The filler caps of a 50-litre spray tank need a seal that lets no liquid out when the aircraft tilts and the tank sloshes.

Measure from the neck's top face, on its axis. That face is a flat ring from 97.6 to 107.8 mm diameter. A loose strainer hangs in the neck; its rim, 88.8 to 97 mm, lies flush with the face. The screw cap, M112 × 3, has a flat ceiling that comes to 1.6 mm above the face when hand-tight, in a recess 108.6 mm across.

The cap is opened for every filling, often by gloved hands, and the seal turns with it over the neck. It mustn't fall off when the cap hangs on its tether. Liquids are diluted pesticides and fertilisers. Two per tank, 8,000 a year.

A flat ring is enough here, because both faces are flat and the pressure is only that of sloshing liquid. I cut it from 2 mm closed-cell EPDM sponge sheet, which is squeezed by a fifth to 1.6 mm. The neck's face and the strainer's rim bear on 2,390 mm² of it. Soft sponge yields that far at about 0.06 MPa, so it takes 140 N, or 3 N m at the cap with friction of 0.2: a gloved hand can close it. Solid rubber would need at least 0.8 MPa, so 1.9 kN and 40 N m, which is too much for a hand.

The outside is 109 mm, 0.4 mm more than the cap's recess. That centres the ring but doesn't surely hold it: a die-cut ring of this size varies by about half a millimetre and the moulded recess by some tenths, so the grip can vanish and a ring held by it alone can drop out when the cap hangs loose. The sheet therefore has an adhesive back, a 0.05 mm acrylic film of the kind made for low-energy plastics such as the cap's polypropylene. Its liner is peeled off and the ring pressed onto the cap's clean, dry ceiling, so it turns with the cap and stays there. The film is counted in the 2 mm.

The inside is 92 mm. That carries the rubber 2.5 mm over the strainer's rim, so the same ring holds the strainer down and covers the narrow gap round it.

A compound die cuts both circles in one stroke, so they stay concentric. EPDM suits water-based mixtures; concentrates with oily solvents can swell it, so those need a soak test. The adhesive needs one too, in the diluted mixtures.

The model, in build123d:

```python
"""Cap seal."""

from math import radians, tan
from build123d import *

ADD = Mode.ADD
CUT = Mode.SUBTRACT
NECK_D = 112
AXES = {"X": Plane.YZ, "Y": Plane.XZ, "Z": Plane.XY}


def station(along, start, end):
    """The plane at start that faces end. Sketches lie in (y, z) along X, (x, z) along Y and (x, y) along Z; the second value is the sign of v."""
    base, sign = AXES[along], -1 if along == "Y" else 1
    way = sign if end > start else -sign
    return Plane(base.z_dir * sign * start, base.x_dir, base.z_dir * way), way


def pegs(spots, d, start, end, draft=0, along="Z", mode=ADD):
    """Round bosses or holes, d across at start."""
    plane, way = station(along, start, end)
    height = abs(end - start)
    peg = Solid.make_cone(d / 2, d / 2 - height * tan(radians(draft)), height) if draft else Solid.make_cylinder(d / 2, height)
    return add([plane * Pos(u, way * v) * peg for u, v in spots], mode=mode)


def sleeve(outside, inside, length, flange=0, flange_t=0):
    with BuildPart() as part:
        pegs([(0, 0)], outside, 0, length)
        if flange:
            pegs([(0, 0)], flange, 0, -flange_t)
        pegs([(0, 0)], inside, -flange_t, length, mode=CUT)
    return part.part


NECK_BORE = 92
NECK_PITCH = 3
NECK_CORE = round(NECK_D - 1.08 * NECK_PITCH, 1)
SEAL_T = 2  # with the adhesive film on its upper face, which sticks to the cap
CAP_SEAL = (NECK_CORE + 0.2, NECK_BORE)

result = sleeve(*CAP_SEAL, SEAL_T)
```
